This is the front bumper of a small tracked robot. It carries the driving camera and two lamps. Datum: the hull's flat front face, its centre line, and heights from the floor.

- Hull face: 264 mm wide, from 40 to 140.5 high, with M3 threads at (±42, 132), (±128, 132), (±128, 60) and (0, 48). Between ±119 and from 43 to 128 high it is sunk 5 mm, except round the lowest thread.
- Camera: 30 x 30 x 9 mm, lens 14 mm in diameter and 2.8 mm proud, axis 101 high, two M3 threads 11.5 above and below it.
- A clear window, 90 x 40 x 2 mm, lies flush over the lens.
- Lamps: 9.5 x 31.5 mm faces, 3 mm deep, at ±63, with 12 x 35 x 4 mm flanges behind.
- Room: 30 mm ahead of the hull, 274 mm wide, no higher than 144. The tracks run outside that.
- It takes bumps, rain and mud. Camera and lamps are sealed.
- 40 a year.

The part is a wide hollow shell with recesses on both faces, and 40 a year don't repay a mould, so I sinter it from PA12.

The depth adds up from the camera: 9 mm of body, a 3 mm wall that hides the 2.8 mm lens, and 2 mm of window make 14 mm. That is well within the 30 mm of room. Round the lamps the wall is 4.2 mm thick, so their 3 mm faces lie 1.2 mm deep in it.

The middle is hollow with 2.5 mm walls and open at the back, so camera and lamps go in before the nose is screwed on. The ledge above it and the two ends stay almost solid and take all the screws but the lowest. Their heads sink onto 3 mm of nylon, out of the way of bumps. The ends slope back from the raised middle panel. Grooves, ribs and two seams mark the front.

The part in FreeCAD (millimetres):

```python
"""Nose. Lamps and window stand in a raised panel, between a ledge at the top and a skid at the bottom.

x runs forward, and the hull's front face lies at x = 208; y runs to the left from the centre line, z up from the floor.
"""

import math
import FreeCAD as App
import Part
from FreeCAD import Vector

CLEAR = {3: 3.4}
CAP_HEAD = {3: 5.5}
SUNK_HEAD = 2.24  # ISO 10642: head diameter over thread diameter
PRINT_PLAY = 0.25  # a side
HULL_X, HULL_Y = 208, 132
BELLY, HULL_TOP = 40, 140.5
GASKET = 1
DECK_T = 2.5
DECK = HULL_TOP + GASKET + DECK_T
BUMPER_SCREWS = [(y, 132) for y in (-128, -42, 42, 128)] + [(-128, 60), (128, 60)]
BUMPER_SEAT, SKID_SCREW = 3, (0, 48)
NOSE_X = 222
EYE_Z = 101
WINDOW = (90, 40, 2)
LAMP_Y, LAMP = 63, (10, 32)
LENS_D = 14
CAMERA_SCREW = 11.5
FACE_WALL = 3
FORE = Vector(1, 0, 0)


def polygon(points):
    return Part.Face(Part.makePolygon(points + points[:1]))


def rect(y0, y1, z0, z1, start, end, radius=0):
    """A block between two levels of x; radius rounds its edges along x."""
    box = Part.makeBox(end - start, abs(y1 - y0), z1 - z0, Vector(start, min(y0, y1), z0))
    if radius:
        box = box.makeFillet(radius, [e for e in box.Edges if e.BoundBox.XLength > 0.1])
    return box


def oblong(width, height, at, start, end, radius=0):
    y, z = at
    return rect(y - width / 2, y + width / 2, z - height / 2, z + height / 2, start, end, radius)


def disc(d, at, start, end):
    return Part.makeCylinder(d / 2, end - start, Vector(start, *at), FORE)


def bowed_slot(y, height, width, start, end):
    """Along an arc that bows 2 mm toward +y."""
    radius = (height ** 2 / 4 + 4) / 4
    half = math.asin(height / 2 / radius)
    centre = Vector(start, y + 1 - radius, EYE_Z)
    inner, outer = radius - width / 2, radius + width / 2

    def at(r, angle):
        return centre + Vector(0, r * math.cos(angle), r * math.sin(angle))

    upper = at(radius, half) + Vector(0, -math.sin(half), math.cos(half)) * (width / 2)
    lower = at(radius, -half) + Vector(0, -math.sin(half), -math.cos(half)) * (width / 2)
    arcs = [
        Part.Arc(at(outer, -half), at(outer, 0), at(outer, half)),
        Part.Arc(at(outer, half), upper, at(inner, half)),
        Part.Arc(at(inner, half), at(inner, 0), at(inner, -half)),
        Part.Arc(at(inner, -half), lower, at(outer, -half)),
    ]
    return Part.Face(Part.Wire([a.toShape() for a in arcs])).extrude(Vector(end - start, 0, 0))


CAMERA_SCREWS = [(0, CAMERA_SCREW), (0, -CAMERA_SCREW)]

flat_y, end_x, top, wall, field = 86, 214, DECK - 2, 2.5, NOSE_X - 1.5
back = NOSE_X - WINDOW[2] - FACE_WALL
side = polygon([Vector(x, 0, z) for x, z in (
    (HULL_X, BELLY), (211, BELLY + 1), (215, 53), (217, 55), (field, 73), (field, 125), (215, top), (HULL_X, top))])
plan = polygon([Vector(x, y, BELLY) for x, y in (
    (field, flat_y), (end_x, HULL_Y), (HULL_X, HULL_Y), (HULL_X, -HULL_Y), (end_x, -HULL_Y), (field, -flat_y))])

part = side.translated(Vector(0, -HULL_Y, 0)).extrude(Vector(0, 2 * HULL_Y, 0))
part = part.common(plan.extrude(Vector(0, 0, top - BELLY)))

panel = []
for x, y, z0, z1 in ((field, 82, 75, 125), (NOSE_X, 76, 77, 123.5)):
    panel.append(Part.makePolygon([Vector(x, -y, z0), Vector(x, y, z0), Vector(x, y, z1), Vector(x, -y, z1), Vector(x, -y, z0)]))
part = part.fuse(Part.makeLoft(panel, True))
part = part.fuse(rect(-flat_y, flat_y, 46, 52, HULL_X, 215.5, 1)).removeSplitter()

hollow = side.makeOffset2D(-wall, 2).translated(Vector(0, -flat_y, 0)).extrude(Vector(0, 2 * flat_y, 0))
hollow = hollow.common(rect(-HULL_Y, HULL_Y, 0, 126, 0, 300))
hollow = hollow.fuse(rect(-flat_y, flat_y, 48, 126, HULL_X, HULL_X + 3)).removeSplitter()
part = part.cut(hollow)
part = part.cut(rect(-76, 76, 77, 123, HULL_X, back))
part = part.fuse(rect(-72, 72, 78, 124, back, field)).removeSplitter()
for s in (1, -1):
    part = part.cut(rect(s * 90, s * 122, 56, 75, HULL_X, HULL_X + 4, 3))

# Window recess, lens hole and lamp slots
seat_x = NOSE_X - WINDOW[2]
part = part.cut(oblong(WINDOW[0] + 2 * PRINT_PLAY, WINDOW[1] + 2 * PRINT_PLAY, (0, EYE_Z), seat_x, NOSE_X, 2))
part = part.cut(disc(LENS_D + 1, (0, EYE_Z), back, NOSE_X))
for s in (1, -1):
    part = part.cut(oblong(*LAMP, (s * LAMP_Y, EYE_Z), back, NOSE_X, 2))
sink = SUNK_HEAD * 3
for y, z in CAMERA_SCREWS:
    part = part.cut(disc(CLEAR[3], (y, EYE_Z + z), back, seat_x))
    part = part.cut(Part.makeCone(sink / 2, CLEAR[3] / 2, (sink - CLEAR[3]) / 2, Vector(seat_x, y, EYE_Z + z), -FORE))
for at in BUMPER_SCREWS:
    part = part.cut(disc(CLEAR[3], at, HULL_X, NOSE_X))
    part = part.cut(disc(6.4, at, HULL_X + BUMPER_SEAT, NOSE_X))

for s in (1, -1):  # a frame round each lamp
    part = part.cut(oblong(LAMP[0] + 7, LAMP[1] + 7, (s * LAMP_Y, EYE_Z), NOSE_X - 0.8, NOSE_X, 3))
for x, z in ((219, 127.5), (218, 64)):  # seams along the ledge and the skid
    part = part.cut(rect(-HULL_Y, HULL_Y, z - 0.5, z + 0.5, x, NOSE_X))

part = part.fuse(disc(10, SKID_SCREW, HULL_X, HULL_X + BUMPER_SEAT)).removeSplitter()
part = part.cut(disc(CLEAR[3], SKID_SCREW, HULL_X, NOSE_X))
part = part.cut(disc(math.ceil(2 * CAP_HEAD[3] + 1) / 2, SKID_SCREW, HULL_X + BUMPER_SEAT, NOSE_X))

for y, height in ((-96, 38), (-108, 28), (-119, 18)):  # grille
    part = part.cut(bowed_slot(y, height, 3, HULL_X + 4, NOSE_X))
part = part.cut(rect(93, 123, 79, 122, HULL_X + 5, NOSE_X, 3))
for y in (101, 108, 115):
    part = part.fuse(oblong(2, 30, (y, EYE_Z), HULL_X + 5, HULL_X + 6.5))

result = part.removeSplitter()
Part.show(result)
```
